This part covers the base tray of a freezer box, outside and over the rim, and binds its glued panels into one shell.

- **Tray:** bare board, 128 x 128 mm outside and 34.3 mm tall, walls 1.2 mm thick, with 0.1 mm tape round the four corners.
- **Lid:** its two side skirts are 128.4 mm apart at their lower edges. They must press on the covered sides by about 0.1 mm each.
- **Hinge:** a leaf 120 mm wide is glued to the outside of the rear wall, from the rim down 18 mm.
- **Inside:** a loose grid 124 mm square lifts out past the rim and needs 1 mm of play.
- **Environment:** -80 °C to 40 °C, condensation, wiping with 70% ethanol. Water must not reach the board's cut top edge.
- **Volume:** 100,000 a year, printed in colour.

The cover must be thin, printable and tight on the board, so it is 0.1 mm paper, printed and varnished flat, die-cut, then glued and folded round the tray. The varnish sheds water. The glue lands, including the hinge's, stay bare.

All four flaps run up the wall, over the rim and 12 mm down inside, which covers the cut edge except at the corners. The turn-ins are mitred by 1.5 mm so that they do not overlap in the corners. They leave 125.4 mm inside, 1.4 mm more than the grid.

The mitres run across the rim too. The paper alone would leave a wedge of cut board bare at each of the four corners, up to 0.8 mm wide at the inside and narrowing to the outside, and water could reach the edge there. So after folding, each corner gets two coats of a varnish that stands water and 70% ethanol, over 3 mm of the rim each way and 1 mm down inside and outside. The varnish ends over 1 mm short of the hinge's leaf, so that its glue land stays bare, and must be dry before the lid goes on.

The front and rear flaps carry 12 mm ears that lap round the corners, and the side flaps close over them. With tape, ear and flap, the sides come to 128 + 6 x 0.1 = 128.6 mm, which gives the lid its 0.1 mm of pinch. Front to rear it is 128.4 mm. The ears stop 0.6 mm below the rim, out of the fold.

CAD program (CadQuery, mm):

```python
"""Base wrap."""

import cadquery as cq

HEIGHT = 36
BASE_SIZE = 128  # over the bare board
BOARD = 1.2  # white-lined chipboard
PAPER = 0.1  # wraps and stay tape
EDGE_R = 0.3  # outside of the wrap, tight on the board's edges
TURN_IN = 12
MITRE = 1.5  # turn-ins end short of the corners
EAR = 12  # lap of the wrap round a corner
MARGIN = 0.6  # stays, ears and turn-ins end short of the rim and of each other
HINGE = 0.1  # woven tape
MID = PAPER / 2
CEILING = PAPER + HINGE + BOARD  # the wraps are drawn flat over tapes and ears
FOOT = EDGE_R + PAPER  # where stays and ears begin
BASE_HEIGHT = HEIGHT - CEILING  # the lid's board lies on the rim
BASE_HALF = BASE_SIZE / 2
BASE_END = BASE_HALF + 2 * PAPER  # over stay and wrap
BASE_SPAN = BASE_END - EDGE_R  # half of a flat side


def dish(end, side):
    """The floor of a wrap, with four edges turned up."""
    return (
        cq.Workplane("XY")
        .box(2 * end, 2 * side, EDGE_R + PAPER / 4, centered=(True, True, False))
        .faces("<Z").edges().fillet(EDGE_R)
        .faces(">Z").shell(-PAPER)
    )


def flap(board, layers, height, start, end):
    """One side of a wrap, facing +x, so many papers outside the board: up the wall, over the rim and turned in."""
    outside, inside = board + layers * PAPER, board - BOARD - PAPER
    side = (
        cq.Workplane("XZ", origin=(0, start, 0))
        .moveTo(outside, EDGE_R)
        .lineTo(outside, height - EDGE_R)
        .tangentArcPoint((outside - EDGE_R, height), relative=False)
        .lineTo(inside + EDGE_R, height)
        .tangentArcPoint((inside, height - EDGE_R), relative=False)
        .lineTo(inside, height - TURN_IN)
        .lineTo(inside + PAPER, height - TURN_IN)
        .lineTo(inside + PAPER, height - EDGE_R)
        .tangentArcPoint((inside + EDGE_R, height - PAPER), relative=False)
        .lineTo(outside - EDGE_R, height - PAPER)
        .tangentArcPoint((outside - PAPER, height - EDGE_R), relative=False)
        .lineTo(outside - PAPER, EDGE_R)
        .close()
        .extrude(start - end)
    )
    for y, inset in ((start, start + MITRE), (end, end - MITRE)):  # mitres; varnish seals the rim's corners
        mitre = (
            cq.Workplane("XY", origin=(0, 0, height))
            .polyline([(outside - EDGE_R, y), (inside + EDGE_R, inset), (inside, inset), (inside, y)])
            .close()
            .extrude(-TURN_IN)
        )
        side = side.cut(mitre)
    return side


def ear(board, span, height):
    """The +y end of a front or rear flap, which laps round the corner under the side flap."""
    x, y = board + 2 * PAPER, span + EDGE_R
    return (
        cq.Workplane("XY", origin=(0, 0, FOOT))
        .moveTo(x, y - MID - EAR)
        .lineTo(x, y - EDGE_R)
        .tangentArcPoint((x - EDGE_R, y), relative=False)
        .lineTo(x - MID - EAR, y)
        .lineTo(x - MID - EAR, y - PAPER)
        .lineTo(x - EDGE_R, y - PAPER)
        .tangentArcPoint((x - PAPER, y - EDGE_R), relative=False)
        .lineTo(x - PAPER, y - MID - EAR)
        .close()
        .extrude(height - MARGIN - FOOT)
    )


wrap = (
    ear(BASE_HALF, BASE_SPAN, BASE_HEIGHT)
    .mirror("XZ", union=True)
    .mirror("YZ", union=True)
    .union(dish(BASE_END, BASE_END + PAPER))
)
for layers, angle in ((2, 0), (3, 90)):
    side = flap(BASE_HALF, layers, BASE_HEIGHT, -BASE_SPAN, BASE_SPAN)
    for turn in (angle, angle + 180):
        wrap = wrap.union(side.rotate((0, 0, 0), (0, 0, 1), turn))

result = wrap
```
